Where the cable leaves the handle of a car-charging plug, something has to fill the gap, keep rain from running in along the jacket, and spare the jacket the handle's hard edge.

All sizes are about the cable's axis, from the handle's end face. The cable is 16.5 mm across. The end wall is about 2.7 mm thick and has a 20.5 mm hole; the end itself is a round collar 43.5 mm across. The handle is split along the axis, so this part is threaded onto the cable first, then laid into one half before the other closes. It must stay put when the cable is pushed or pulled; a clamp further in takes the 150 N pull.

It sees sun, ozone, rain and -30 to 50 °C. Make 30,000 a year.

Sun, ozone and frost point to EPDM, compression moulded.

Because the handle closes round it, the grommet can have a real groove and needn't be forced through the hole. The groove is 3.1 mm long, for the end wall. Its neck is 20.7 mm across, slightly larger than the hole, so the two halves pinch it. Inside, a bead 23.7 mm across keeps it from being pulled out. Two slides in the mould form the groove.

Outside, a flange 42.9 mm across covers the collar's end and the split in it. Its face slopes back toward the rim.

The bore is 16 mm on a 16.5 mm cable, a light squeeze that seals over 12 mm of length but still lets the grommet be slid into place. Eight blind pockets, 4 mm across, are sunk in the outer face.

The part in CadQuery (millimetres):

```python
"""Grommet."""

import cadquery as cq

PLAY = 0.3
CABLE_D = 16.5
LIP_R = CABLE_D / 2 - 0.25
SHELL = 2.8
COLLAR = (43.5, 8)
GROMMET_NECK = 20.5

neck, rim = GROMMET_NECK / 2 + 0.1, COLLAR[0] / 2 - 0.3
grommet = (
    cq.Workplane("XZ")
    .polyline([
        (LIP_R, -7), (neck, -7), (rim - 0.5, -3.5), (rim, -3), (rim, 0), (neck, 0), (neck, SHELL + PLAY), (neck + 1.5, SHELL + PLAY),
        (neck + 1.5, SHELL + 2.3), (LIP_R, SHELL + 2.3),
    ])
    .close()
    .revolve(360, (0, 0, 0), (0, 1, 0))
)
pockets = (
    cq.Workplane("XY", origin=(0, 0, -2))
    .polarArray(15, 0, 360, 8)
    .circle(2)
    .extrude(-6)
)

result = grommet.cut(pockets)
```
